When a label pad hits the goods, its holder is pushed back along the turning shaft. The shaft bears only 25 N that way, while the blow can reach 361 N. A ring round the shaft must carry it into the fixed stop plate instead. Assume it may get the whole blow.

- Stop plate: aluminium, 6 mm thick, with a 16 mm through bore, chamfered to 16.6 mm at the front. The actuator's pilot fills the last 2 mm of the bore from behind.
- Shaft: 8 mm, turns in the middle and must not be touched.
- Pad holder: aluminium, 14 mm wide, flat but for a 1 mm clamping slit from its shaft bore to one end, 1 mm in front of the plate. Its shaft bore is chamfered to 9 mm.
- Stop posts leave a circle of 27 mm free round the shaft.

The holder turns 90° or 180° at 300°/s, back and forth for each label, and nobody will grease it. The ring must stay put when the holder is taken off. One per unit, 150 a year.

Acetal slides dry on anodised aluminium, and at 150 a year it is turned from bar rather than moulded.

The ring has a flange and a spigot. The flange is 1 mm thick and fills the gap. Its thickness alone doesn't spare the shaft: the holder must be pressed onto the ring and clamped with the shaft drawn out. The shaft's end play then lies behind it, and holder and plate touch through the flange before the shaft takes any load. At 19 mm across it stays well inside the posts. Only the rim outside the plate's bore is backed by metal, and the holder covers about 38 mm² of it: 361 N gives 9.5 MPa, which acetal takes easily.

The spigot is 16.1 mm for the 16 mm bore. That 0.1 mm of grip keeps the ring in place without glue. It is 3.5 mm long, which leaves 0.5 mm to the actuator's pilot, so the flange seats and not the spigot's end. The bore of 8.2 mm runs clear of the shaft.

The part in CadQuery (millimetres):

```python
"""Thrust ring. It sits in the stop plate, round the turning shaft. Its origin is on the plate's front face, and the spigot points to +Z."""

import cadquery as cq

PILOT_D = 16
LEVER_GAP = 1
THRUST_D, THRUST_SEAT, THRUST_GRIP, THRUST_BORE = 19, 3.5, 0.1, 8.2

r = (PILOT_D + THRUST_GRIP) / 2
result = (
    cq.Workplane("XY", origin=(0, 0, -LEVER_GAP))
    .circle(THRUST_D / 2)
    .extrude(LEVER_GAP)
    .union(cq.Workplane("XY").circle(r).extrude(THRUST_SEAT).faces(">Z").edges().chamfer(0.4))
    .cut(
        cq.Workplane("XY", origin=(0, 0, -LEVER_GAP))
        .circle(THRUST_BORE / 2)
        .extrude(THRUST_SEAT + LEVER_GAP)
    )
)
```
